- Hangs a mower's tail wheel from its steering stem, from the left side only
- Datum: stem axis, and the face of the sleeve above the part; in mm
- Stem: 12 in diameter, flats 10 apart, then M10 with washer and nut from below
- Wheel: axle 91 below the datum; tyre 120 in diameter, 75 wide, centred on the stem
- Hub boss reaches 40 to the left; the axle's shoulder is at 42, then 12 in diameter with flats 10 apart for 4.5, then M10
- A 4 mm motor cable crosses over the tyre 26 below the datum and needs a 10 mm grommet
- Loads: 47 N on the wheel and 33 N sideways at the ground, three times that in a shock; 5 N·m axle torque
- Rain, mud, fertiliser
- 20,000 a year

One strip of plate can do this: flat under the stem, bent once, then down beside the wheel. I take S355, 5 mm thick and 40 mm wide, blanked and pierced flat, bent, and zinc plated against the wet.

The leg's inner face is 42 mm from the stem, 2 mm clear of the hub boss and 4.5 mm clear of the tyre. Its weakest section is at the cable hole, where 30 mm of width remains. The loads give (47 × 44.5 + 33 × 125) / 125 mm³ = 50 MPa, and 150 MPa in a shock, so the steel stays well below yield.

Both ends have flatted holes, 12.2 mm with flats 10.2 mm apart. They take the steering and axle torque directly, and the nuts only clamp. At 5 N·m the axle's flats press with about 150 MPa, which the steel bears. The inside bend radius is 7.5 mm and the ends are rounded.

The model, in CadQuery:

```python
"""Rear arm. Bent from plate: under the stem, and down one side of the wheel. z = 0 is its underside at the stem."""

import math
import cadquery as cq

REAR_R = 60.0
JOURNAL = 12.0
FLATS = 10.0
ARM_T = 5.0
ARM_BEND = 7.5
ARM_W = 40.0
ARM_X = 42.0
ARM_Z = 146.0
ARM_LEAD_Z = 125.0
ARM_LEAD_HOLE = 10.0


def flatted(workplane, d, flats, length):
    """A round with two flats, square to the workplane's x."""
    x, r = flats / 2, d / 2
    y = math.sqrt(r**2 - x**2)
    return (
        workplane.moveTo(-x, -y)
        .threePointArc((0, -r), (x, -y))
        .lineTo(x, y)
        .threePointArc((0, r), (-x, y))
        .close()
        .extrude(length)
    )


drop, half = REAR_R - ARM_Z, ARM_W / 2

# The bent plate, seen from the side
arm = (
    cq.Workplane("XZ")
    .moveTo(-half, 0)
    .lineTo(ARM_X - ARM_BEND, 0)
    .tangentArcPoint((ARM_X, -ARM_BEND), relative=False)
    .lineTo(ARM_X, drop - half)
    .lineTo(ARM_X + ARM_T, drop - half)
    .lineTo(ARM_X + ARM_T, -ARM_BEND)
    .tangentArcPoint((ARM_X - ARM_BEND, ARM_T), relative=False)
    .lineTo(-half, ARM_T)
    .close()
    .extrude(half, both=True)
)

# Rounded corners at both ends
arm = arm.edges("|Z and <X").fillet(half - 5)
arm = arm.edges("|X and <Z").fillet(half - 5)

# Flatted holes for the stem and the axle
arm = arm.cut(flatted(cq.Workplane("XY", origin=(0, 0, -1)), JOURNAL + 0.2, FLATS + 0.2, ARM_T + 2))
arm = arm.cut(flatted(cq.Workplane("YZ", origin=(ARM_X - 1, 0, drop)), JOURNAL + 0.2, FLATS + 0.2, ARM_T + 2))

# Lead hole
arm = arm.cut(
    cq.Workplane("YZ", origin=(ARM_X - 1, 0, ARM_LEAD_Z - ARM_Z))
    .circle(ARM_LEAD_HOLE / 2)
    .extrude(ARM_T + 2)
)

result = arm
```
